A firefighting robot has a raised housing on its deck. This part closes the housing's left side and the left part of its back. 200 a year.

Datum: x aft from mid-length, y left from the centre plane, z up from the deck. Points lie on the inner face of the skin.
- Roof edge: z = 99, y = 145, from x = −158 to 165; then along x = 165 in to y = 76.
- Sloping front: its edge runs from (−158, 145, 99) to (−280, 166, 0).
- Deck line: (−280, 166), (−243, 196), (217, 196), (217, 120).
- Tail panel: meets this part along (165, 76, 99), (203, 107, 67), (217, 120, 0).
- A 25 mm carrying handle runs alongside, its axis at y = 246, z = 61; leave 45 mm inside it for a gloved hand.
- Must shed water and rubble and take knocks. All joints are permanent and closed.

The neighbours fix the rim; the free choice is how the side gets from roof to deck. An upright wall at y = 196 would leave only 35 mm inside the handle. I lean the side in to y = 181 at z = 67, then slope it to the roof at about 42°. At the handle's height the gap is 49 mm, and water runs off.

Flat facets suit 200 a year: one laser-cut blank, no press tool. Five facets hang together by four bends, with an inside radius equal to the 2 mm sheet. The front shoulder corner is placed in the plane of the brow's other three corners, so that facet stays flat.

Two edges between facets cannot be bent as well. Each side stops 0.25 mm short there, which leaves a 0.5 mm seam to weld. The bends also stop up to 4 mm short of the two shoulder corners, front and rear, where they would run into each other. That leaves a small hole at each corner; fill both with weld, or water gets in. 5052-H32 folds at this radius and welds well. The part is welded into the cover, then coated with it.

The model, in build123d:

```python
"""Left cheek. Here z is measured from the floor, with the deck at z = 247, and y points right, so the part lies at negative y."""

from functools import cache
from math import atan2, degrees, radians, tan
from build123d import *

X = Vector(1, 0, 0)
Z = Vector(0, 0, 1)
SEAM = 0.25  # each of two folded facets stops this short of their weld seam


def folded(facets, out, thickness):
    """Sheet, bent at a radius of its thickness. facets: corners on one face of the sheet, which is thick toward out at the first;
    each later facet is bent from the first one that shares an edge with it, and other shared edges are seams."""
    facets = [[Vector(p) for p in facet] for facet in facets]
    edges = lambda facet: list(zip(facet, facet[1:] + facet[:1]))
    winding = lambda facet: sum((a.cross(b) for a, b in edges(facet)), Vector()).normalized()
    same = lambda e, f: min((e[0] - f[0]).length + (e[1] - f[1]).length, (e[0] - f[1]).length + (e[1] - f[0]).length) < 1e-6
    if winding(facets[0]).dot(out) < 0:
        facets[0].reverse()
    setback, bends = {}, []
    for k in range(1, len(facets)):
        shared = [(j, i, e) for j in range(k) for i, e in enumerate(edges(facets[j])) if any(same(e, f) for f in edges(facets[k]))]
        if any(same(shared[0][2], f) and (shared[0][2][0] - f[0]).length < 1e-6 for f in edges(facets[k])):
            facets[k].reverse()
        for j, i, e in shared:
            own = next(n for n, f in enumerate(edges(facets[k])) if same(e, f))
            setback[j, i] = setback[k, own] = SEAM
            if j == shared[0][0]:
                angle = atan2(winding(facets[j]).cross(winding(facets[k])).dot((e[1] - e[0]).normalized()), winding(facets[j]).dot(winding(facets[k])))
                radius = thickness if angle > 0 else 2 * thickness
                setback[j, i] = setback[k, own] = radius * tan(abs(angle) / 2)
                bends.append((j, i, k, own, angle, radius))
    flats = []
    for k, facet in enumerate(facets):
        ways = [(b - a).normalized() for a, b in edges(facet)]
        slant = [ways[i - 1].cross(ways[i]).dot(winding(facet)) for i in range(len(facet))]
        flats.append([p + (ways[i] * setback.get((k, (i - 1) % len(facet)), 0) - ways[i - 1] * setback.get((k, i), 0)) / slant[i] for i, p in enumerate(facet)])
    with BuildPart() as sheet:
        for facet, flat in zip(facets, flats):
            extrude(Face(Wire.make_polygon(flat)), amount=thickness, dir=winding(facet))
        for j, i, k, own, angle, radius in bends:
            (a, b), (c, d), normal = edges(flats[j])[i], edges(flats[k])[own], winding(facets[j])
            way = (b - a).normalized()
            relief = [thickness * (setback.get((j, n % len(facets[j])), 0) > SEAM or setback.get((k, m % len(facets[k])), 0) > SEAM) for n, m in ((i - 1, own + 1), (i + 1, own - 1))]
            start = a + way * (max(0, (d - a).dot(way)) + relief[0])
            end = b + way * (min(0, (c - b).dot(way)) - relief[1])
            section = Face(Wire.make_polygon([start, end, end + normal * thickness, start + normal * thickness]))
            revolve(section, Axis(start - normal * (radius if angle > 0 else -radius), way if angle > 0 else -way), degrees(abs(angle)))
    return sheet.part


SKIN = 2
LEDGE_Z = 196
DECK_Z = 247
ROOF_Z = 348
GLACIS_FOOT_X, GLACIS_ANGLE = -343, 39


def glacis_x(z):
    """The inner face of the glacis at that height."""
    return GLACIS_FOOT_X + (z - LEDGE_Z) / tan(radians(GLACIS_ANGLE))


UNDER_ROOF, SHOULDER_Z = ROOF_Z - SKIN, 314
ROOF_FRONT = glacis_x(UNDER_ROOF)
BROW_Y, BROW_X = 166, -243  # where the brow facet stands on the deck
LEVELS = (UNDER_ROOF, SHOULDER_Z, DECK_Z)
CHEEK_Y, BACK_X = (145, 181, 196), (165, 203, 217)  # at the three levels
TAIL_Y = (76, 107, 120)


@cache
def make_cheek(side):
    top, foot, heel = Vector(ROOF_FRONT, CHEEK_Y[0], UNDER_ROOF), Vector(glacis_x(DECK_Z), BROW_Y, DECK_Z), Vector(BROW_X, CHEEK_Y[2], DECK_Z)
    knee = Plane(origin=foot, z_dir=(heel - foot).cross(top - foot)).intersect(Axis((0, CHEEK_Y[1], SHOULDER_Z), X))
    back = [Vector(p) for p in zip(BACK_X, CHEEK_Y, LEVELS)]
    inner = [Vector(p) for p in zip(BACK_X, TAIL_Y, LEVELS)]
    facets = [[top, knee, back[1], back[0]], [knee, heel, back[2], back[1]], [top, foot, heel, knee],
              [back[0], back[1], inner[1], inner[0]], [back[1], back[2], inner[2], inner[1]]]
    with BuildPart() as cheek:
        add(folded(facets, Z, SKIN))
        if side < 0:
            mirror(about=Plane.XZ, mode=Mode.REPLACE)
    return cheek.part


result = make_cheek(-1)
```
